Needed: a lid for the toe mechanism on a climbing robot's foot, 20 a year. It keeps a sliding rocker down and guides the upper end of its pin. Datum: the elbow axis, u toward the foot; heights are from the limb below.

- The body to be covered has its top at 10.3 mm. It widens from 7 mm at u = -8 to 13 mm at u = 21; a bar 25 mm wide follows, up to u = 25.8, with a 1.8 mm pilot hole at u = 23.4.
- From u = -3 to 21 the body is open at the top for the rocker, which is 3 mm thick and has its top at 10.1 mm.
- A cable sleeve, 2 mm thick, lies at the rear in an open trough 2.2 mm wide and 4 mm long. It is bonded there. Its top is at 9.6 mm, and it mustn't lift out.
- The pin is 3.2 mm thick and reaches 11.5 mm. Its centre travels from u = 2.5 to 14.8.
- A set screw in the pin's top must be reachable with the lid on.
- At the ends of travel the pin may push with 12 N.
- The lid comes off for service with one screwdriver.

One slot does two jobs. At 3.6 mm wide it guides the pin, and because it goes right through, a key reaches the set screw from above.

The lid's underside leaves the rocker 0.2 mm of play. The lid is 1.7 mm thick, so its top is at 12 mm and the pin ends 0.5 mm below it, out of the way of fingers. The outline follows the body's taper and stays 13 mm wide over the bar, with a 0.5 mm chamfer round the top edge. Beside the slot at least 5.6 mm of width remains, so the pin's 12 N gives 12 / 9.3 = 1.3 MPa.

A single screw at u = 23.4 holds it. To stop the lid turning about that screw, a rib 2 mm wide reaches down into the cable trough at the far end. The same rib stops 0.1 mm above the sleeve, but it is the glue that keeps the sleeve in. The lid's rear end isn't screwed down, and in resin of 2.5 GPa a push of 1 N from below bends it up by about 0.7 mm, more than the rib's depth of 0.6 mm. The sleeve is out of its trough once it has risen 10.3 - 7.6 = 2.7 mm; it meets the rib after 0.1 mm, and bending the lid by the other 2.6 mm takes only 2.6 / 0.7 = about 4 N. So the sleeve must be bonded before the lid goes on.

It is printed in resin: the rib and the slot come with the plate, and no tool has to be paid for.

The part in build123d (millimetres):

```python
"""Deck cover."""

from functools import cache
from build123d import *

GLUE = 0.1
TAPPING_CLEAR = 2.5
SLEEVE_D = 2.0
DECK_ENDS = (-8.0, 21.0)
DECK_WIDTHS = (7.0, 13.0)
DECK_TOP = 12.0
DECK_BAR_L = 4.8
SLEEVE_SEAT = 4.0
WIRE_LEVEL = 8.6  # above the forelimb
ROCKER_U, ROCKER, ROCKER_PLAY = 11.5, (8.0, 25.0, 3.0), 0.2
ROCKER_PULL, ROCKER_PUSH = 9.0, 3.3
ROCKER_PIN_D = 3.2
SLOT_W = 3.6


def both_sides(points):
    """A closed outline from its half on the positive side of the first axis."""
    return [*points, *((a, -b) for a, b in reversed(points) if b)]


def outline(points, mode=Mode.ADD):
    """The polygon through the points, facing up whichever way they run."""
    area = sum(a[0] * b[1] - b[0] * a[1] for a, b in zip(points, [*points[1:], points[0]]))
    return Polygon(*(points if area > 0 else points[::-1]), align=None, mode=mode)


DECK_WINDOW_H = ROCKER[2] + 2 * ROCKER_PLAY
COVER_Z = WIRE_LEVEL + DECK_WINDOW_H / 2
COVER_SCREW_U = DECK_ENDS[1] + DECK_BAR_L / 2


def pin_slot():
    with BuildSketch(mode=Mode.PRIVATE) as sketch:
        with Locations((ROCKER_U + (ROCKER_PUSH - ROCKER_PULL) / 2, 0)):
            SlotOverall(ROCKER_PULL + ROCKER_PUSH + ROCKER_PIN_D + 0.04, SLOT_W)
    return sketch.sketch


def deck_plan():
    """The lid's tapered outline, with the pin's slot."""
    rear, front = DECK_ENDS
    with BuildSketch(mode=Mode.PRIVATE) as sketch:
        outline(both_sides([(rear, DECK_WIDTHS[0] / 2), (front, DECK_WIDTHS[1] / 2), (front + DECK_BAR_L, DECK_WIDTHS[1] / 2)]))
        add(pin_slot(), mode=Mode.SUBTRACT)
    return sketch.sketch


@cache
def make_deck_cover():
    """One screw holds it; a rib in the cable trough sets its heading. x is u, and z = 0 is the lid's underside, 10.3 above the limb."""
    with BuildPart() as part:
        extrude(deck_plan(), amount=DECK_TOP - COVER_Z, dir=(0, 0, 1))
        chamfer(part.faces().sort_by(Axis.Z)[-1].outer_wire().edges(), 0.5)
        with Locations((DECK_ENDS[0], 0, 0)):
            Box(SLEEVE_SEAT - 2 * GLUE, SLEEVE_D, COVER_Z - WIRE_LEVEL - SLEEVE_D / 2 - GLUE, align=(Align.MIN, Align.CENTER, Align.MAX))
        with Locations((COVER_SCREW_U, 0, 0)):
            Hole(TAPPING_CLEAR / 2)
    return part.part


result = make_deck_cover()
```
